This part hangs a robot's whole leg on its hip. It joins the output of the hip drive to a housing behind it. Datum: the hip axis and the face of the drive's output bearing, outward positive.

- Drive output: a hub 76 mm across stands 3 mm proud. Behind it are eight M5 threads on a 65 mm circle.
- Housing: a flat face at +0.5 mm, from 75 to 105 mm behind the axis and 65 mm up and down, with a shoulder at 105.5.
- The thigh turns round the part from -15 to 135 degrees and leaves a radius of 74 mm about the axis.
- Torque about the axis: 396 N m from the motor, 480 when the brake holds.
- Standing on one leg, laden: 1.4 kN upward, on a line 131 mm inboard of the bearing face.
- A thin cover will go over the outside.

100 a year.

The one-legged load sets the thickness. About the middle of the plate it gives 1.4 kN × 0.14 m, roughly 195 N m, which twists the plate between hub and housing. So it is 16 mm of 7075 there, at full thickness.

The outline is a 73 mm radius round the hub, 1 mm inside the thigh's recess, with straight flanks running to a tail 130 mm high on the housing. Seven countersunk M8 in two staggered rows hold the lap.

At the hub a 2.5 mm recess centres the plate. Eight M5 carry about 410 N m by friction, less than the brake's 480, so two 6 mm dowels on the same circle key the joint. Their holes get their last reaming through plate and hub clamped together, and the two stay a pair. The screw heads are sunk 5.5 mm, below the cover.

Ahead of the hub nothing bends the plate, and there it is pocketed to a 3 mm floor. Four M3 threads take the cover. It is milled from plate, from both sides.

CAD program (build123d, mm):

```python
"""Hip plate. x points outward, y to the rear and z up, from the hip axis. The face of the drive's output bearing, the brief's datum, lies at x = 28."""

import math
from collections import namedtuple
from functools import cache
from build123d import *

WALL, SEAM = 2, 0.5  # the cover's thickness, and the gap between the bearing's face and the plate
BARREL_R = 73
HIP_PLATE_T = 16
HIP_PLATE_Y = 105
Drive = namedtuple("Drive", "size d body ring_bore ring_split ring_d hub_d out_pcd out_m out_n stack_pcd stack_l spline_d spline_w cup_d end boss_z boss_pcd boss_m boss_n boss_bore "
                            "shield_d motor_d motor_top motor_l rotor_d rotor_bore brake_d brake_l brake_pcd floor wall rated peak speed")
LARGE = Drive(size="32", d=124, body=90, ring_bore=55, ring_split=84, ring_d=120, hub_d=76, out_pcd=65, out_m=5, out_n=8, stack_pcd=100, stack_l=20,
              spline_d=110, spline_w=8, cup_d=82, end=-35, boss_z=-13, boss_pcd=40, boss_m=6, boss_n=10, boss_bore=26, shield_d=91, motor_d=85, motor_top=-38, motor_l=18,
              rotor_d=67, rotor_bore=60, brake_d=54, brake_l=10, brake_pcd=43, floor=-57, wall=2.5, rated=120, peak=261, speed=180)
HEAVY = LARGE._replace(size="32L", stack_l=25, spline_w=14, end=-55, boss_m=8, boss_n=8, motor_top=-58, motor_l=27, brake_l=18, floor=-86, rated=174, peak=484, speed=120)
WIDE = LARGE._replace(size="40", d=139, body=110, stack_pcd=120, spline_d=135, spline_w=10, cup_d=102, end=-47, boss_z=-20, boss_m=8, boss_n=8, shield_d=111,
                      motor_d=105, motor_top=-50, rotor_d=87, rotor_bore=80, brake_d=70, brake_pcd=58, floor=-69, rated=198, peak=396, speed=150)
SMALL = Drive(size="25", d=85, body=70, ring_bore=20, ring_split=64.1, ring_d=85, hub_d=64, out_pcd=42, out_m=8, out_n=8, stack_pcd=75, stack_l=45,
              spline_d=85, spline_w=8, cup_d=64, end=-42, boss_z=-13, boss_pcd=30, boss_m=6, boss_n=8, boss_bore=20, shield_d=67, motor_d=60, motor_top=-52, motor_l=23,
              rotor_d=40, rotor_bore=32, brake_d=46, brake_l=14, brake_pcd=38, floor=-90, wall=6.5, rated=114, peak=229, speed=180)
OUT_START = 22.5
HUB_T = 3
LEAD_IN = 0.5
DOWEL_FIT = 0.02
DOWEL_D, RING_DOWEL, FRAME_DOWEL = 6, 12, 20
LEG_FACE = 28
YAW_FACE = 65
HIP_PLATE_X = (LEG_FACE + SEAM, LEG_FACE + SEAM + HIP_PLATE_T)
CUT = Mode.SUBTRACT
FAR = 700


def polar(r, degrees, about=(0, 0)):
    return about[0] + r * math.cos(math.radians(degrees)), about[1] + r * math.sin(math.radians(degrees))


def tangent(r, point, turn):
    """Where a line from the point touches the circle about the origin; turn: 1 on its anticlockwise side."""
    return polar(r, math.degrees(math.atan2(point[1], point[0]) + turn * math.acos(r / math.hypot(*point))))


def circle_of(d, count, start=0, about=(0, 0)):
    return [polar(d / 2, start + 360 * k / count, about) for k in range(count)]


def grid(us, vs):
    return [(u, v) for u in us for v in vs]


def both(u):
    return -u, u


def outline(*corners):
    """A face through corners (u, v) or (u, v, radius)."""
    points, runs = [Vector(*c[:2]) for c in corners], []
    for k, (corner, p) in enumerate(zip(corners, points)):
        a, b = (points[k - 1] - p).normalized(), (points[(k + 1) % len(points)] - p).normalized()
        half, r = math.radians(a.get_angle(b)) / 2, corner[2] if len(corner) > 2 else 0
        runs.append([p + a * (r / math.tan(half)), p + (a + b).normalized() * (r / math.sin(half) - r), p + b * (r / math.tan(half))] if r else [p])
    edges = [Edge.make_three_point_arc(*run) for run in runs if len(run) == 3]
    edges += [Edge.make_line(a[-1], b[0]) for a, b in zip(runs, runs[1:] + runs[:1]) if (a[-1] - b[0]).length > 1e-5]
    face = Face(Wire(edges))
    return face if face.normal_at().Z > 0 else -face


def oblong(u0, u1, v0, v1, r=0):
    return outline((u0, v0, r), (u1, v0, r), (u1, v1, r), (u0, v1, r))


def disc(r, at=(0, 0)):
    return Face(Wire.make_circle(r, Plane(origin=at)))


def blended(radius, *faces, less=()):
    """Faces united, less others, with their corners rounded."""
    with BuildSketch() as s:
        add(faces)
        for face in less:
            add(face, mode=CUT)
        sharp = [v for v in s.vertices() if turn_at(s.edges(), v) > 3]
        if radius and sharp:
            fillet(sharp, radius)
    return s.sketch


def turn_at(edges, vertex):
    ways = [e.tangent_at(t) * (1 - 2 * t) for e in edges for t in (0, 1) if (e.position_at(t) - Vector(vertex)).length < 1e-4]
    return 180 - ways[0].get_angle(ways[1])


def prism(face, axis, a, b):
    """The face, drawn in (y, z), (x, z) or (x, y), from a to b along the axis "x", "y" or "z"."""
    a, b = sorted((a, b))
    plane = {"x": Plane.YZ.offset(a), "y": Plane.XZ.offset(-b), "z": Plane.XY.offset(a)}[axis]
    solids = [Solid.extrude(plane * f, plane.z_dir * (b - a)) for f in face.faces()]
    return solids[0] if len(solids) == 1 else Compound(solids)


def along_x(face, a, b, mode=Mode.ADD):
    add(prism(face, "x", a, b), mode=mode)


def facing(way, at=(0, 0, 0)):
    """A place whose z points the way named."""
    return Pos(*at) * {"+z": Rot(), "-z": Rot(180, 0, 0), "+y": Rot(-90, 0, 0), "-y": Rot(90, 0, 0), "+x": Rot(90, 90, 0), "-x": Rot(90, -90, 0)}[way]


def profile(*corners):
    """A section through corners (radius, z). A third number rounds that corner; a negative one chamfers it."""
    points = []
    for k, c in enumerate(corners):
        if len(c) > 2 and c[2] < 0:
            for near in (corners[k - 1], corners[(k + 1) % len(corners)]):
                step = -c[2] / math.dist(c[:2], near[:2])
                points.append((c[0] + (near[0] - c[0]) * step, c[1] + (near[1] - c[1]) * step))
        else:
            points.append(c)
    return outline(*points)


def revolved(*corners):
    return Solid.revolve(Plane.XZ * profile(*corners), 360, Axis.Z)


def turned(*corners, at=Location(), mode=Mode.ADD):
    add(at * revolved(*corners), mode=mode)


def seat(d, depth, at, lead_in=LEAD_IN):
    """A bore with its lead-in, from the place given into the work."""
    turned((0, 0), (d / 2 + lead_in, 0), (d / 2, -lead_in), (d / 2, -depth), (0, -depth), at=at, mode=CUT)


def sleeve(bore, d, a, b, edge=0, at=Location(), mode=Mode.ADD):
    turned((bore / 2, a), (d / 2, a, -edge), (d / 2, b, -edge), (bore / 2, b), at=at, mode=mode)


CAP = "ISO4762"
SUNK = "ISO10642"
DOWEL = "DIN 7979"
PITCH = {2.5: 0.45, 3: 0.5, 4: 0.7, 5: 0.8, 6: 1, 8: 1.25}
CLEARANCE = {2.5: 2.9, 2.9: 3.4, 3: 3.4, 4: 4.5, 5: 5.5, 6: 6.6, 8: 9}
COUNTERBORE = {2.5: 5.5, 2.9: 6.5, 3: 6.5, 4: 8, 5: 10, 6: 11, 8: 15}
POINT = math.tan(math.radians(31))  # of a 118 degree drill
Screws = namedtuple("Screws", "norm d length grip seats")


def spot(way, height, at):
    """A place at that height along the way's axis; at gives the two other coordinates."""
    xyz = list(at)
    xyz.insert("xyz".index(way[1]), height)
    return facing(way, xyz)


def screws(norm, d, length, grip, way, height, spots):
    """A set of screws whose heads look that way and bear at that height. grip: how much they pass before the thread begins."""
    return Screws(norm, d, length, grip, [spot(way, height, at) for at in spots])


def moved(place, s):
    return s._replace(seats=[place * own for own in s.seats])


def cut_at(s, *corners):
    hole = revolved(*corners)
    add([place * hole for place in s.seats], mode=CUT)


def clearance(s, well=0, past=0, wider=0):
    """Clearance holes with their countersinks; well: how deep the head is sunk."""
    r, head = (CLEARANCE[s.d] + wider) / 2, 1.12 * s.d if s.norm == SUNK else COUNTERBORE[s.d] / 2
    mouth = [(0, well), (head + well, well)] if s.norm == SUNK else [(0, well), (head, well), (head, 0)] if well else [(0, 0)]
    cut_at(s, *mouth, (r, r - head if s.norm == SUNK else 0), (r, -s.grip - past), (0, -s.grip - past))


def tapped(s, through=0):
    """Tapped holes: blind with their run-out, or through so much."""
    r, pitch, top = s.d / 2, PITCH[s.d], -s.grip + (0.6 if through else 0)
    core, thread = r - pitch / 2, -s.length - 2 * pitch
    if through:
        cut_at(s, (0, top), (r, top), (r, -s.grip - through), (0, -s.grip - through))
    else:
        cut_at(s, (0, top), (r, top), (r, thread), (core, thread), (core, thread - 2 * pitch), (0, thread - 2 * pitch - core * POINT))


def dowels(way, height, spots, length=FRAME_DOWEL):
    """Pull dowels whose outer ends look that way and lie at that height."""
    return screws(DOWEL, DOWEL_D, length, 0, way, height, spots)


def reamed(s, blind=False):
    """The holes of dowels: right through, or blind with the drill's run-out."""
    r, end = (s.d - DOWEL_FIT) / 2, -s.length - 0.5
    floor = [(r - 0.09, end), (r - 0.09, end - 1), (0, end - 1 - (r - 0.09) * POINT)] if blind else [(0, end)]
    cut_at(s, (0, 7), (r, 7), (r, end), *floor)


def output_screws(g, norm, length, grip):
    """Through the next link and the hub's flange, into the output bearing. The small bearing has no hub before it."""
    return screws(norm, g.out_m, length, grip - HUB_T * (g is SMALL), "+z", grip, circle_of(g.out_pcd, g.out_n, OUT_START))


def output_dowels(length=FRAME_DOWEL):
    """In the sizes 32L and 40 they key the link to the hub's flange, and add 470 N m to the 410 of the eight screws' friction."""
    return dowels("+z", length, circle_of(HEAVY.out_pcd, 2), length)


def output_seat(g, at, face, s, well=0, bore=16):
    """What a link needs on a drive's output: the recess that pilots the hub, the screws' holes and the cable's."""
    seat(g.hub_d, HUB_T - face, at * facing("-z", (0, 0, face)))
    clearance(s, well)
    if bore:
        sleeve(0, bore, 0, s.grip + well + 1, at=at, mode=CUT)


LEG_AT = facing("+x", (LEG_FACE, 0, 0))
LEG_OUTPUT, LEG_KEYS = moved(LEG_AT, output_screws(WIDE, CAP, 25, 11)), moved(LEG_AT, output_dowels(RING_DOWEL))
HIP_LAP = screws(SUNK, 8, 30, HIP_PLATE_T, "+x", HIP_PLATE_X[1], [*grid([HIP_PLATE_Y - 22], (-48, -16, 16, 48)), *grid([HIP_PLATE_Y - 11], (-32, 0, 32))])
DISC_SPOTS = grid(both(28), both(46))
HIP_DISC = screws(SUNK, 3, 8, WALL, "+x", HIP_PLATE_X[1] + WALL, DISC_SPOTS)


def hip_plate_outline():
    (u, v), corner = tangent(BARREL_R, (HIP_PLATE_Y, YAW_FACE), 1), (HIP_PLATE_Y, YAW_FACE, 4)
    return blended(0, disc(BARREL_R), outline((u, v), (u, -v), (corner[0], -corner[1], 4), corner)).face()


@cache
def make_hip_plate():
    """The whole leg hangs on it. It is pocketed only before the hub, where nothing bends it."""
    pocket = blended(6.2, disc(BARREL_R - 4), less=[disc(WIDE.hub_d / 2 + 5), oblong(DISC_SPOTS[0][0] - 5, FAR, *both(FAR))])
    with BuildPart() as p:
        along_x(hip_plate_outline(), *HIP_PLATE_X)
        along_x(pocket, HIP_PLATE_X[0] + 3, FAR, CUT)
        output_seat(WIDE, LEG_AT, SEAM, LEG_OUTPUT, well=5.5, bore=0)
        reamed(LEG_KEYS)
        clearance(HIP_LAP)
        tapped(HIP_DISC)
    return p.part


result = make_hip_plate()
```
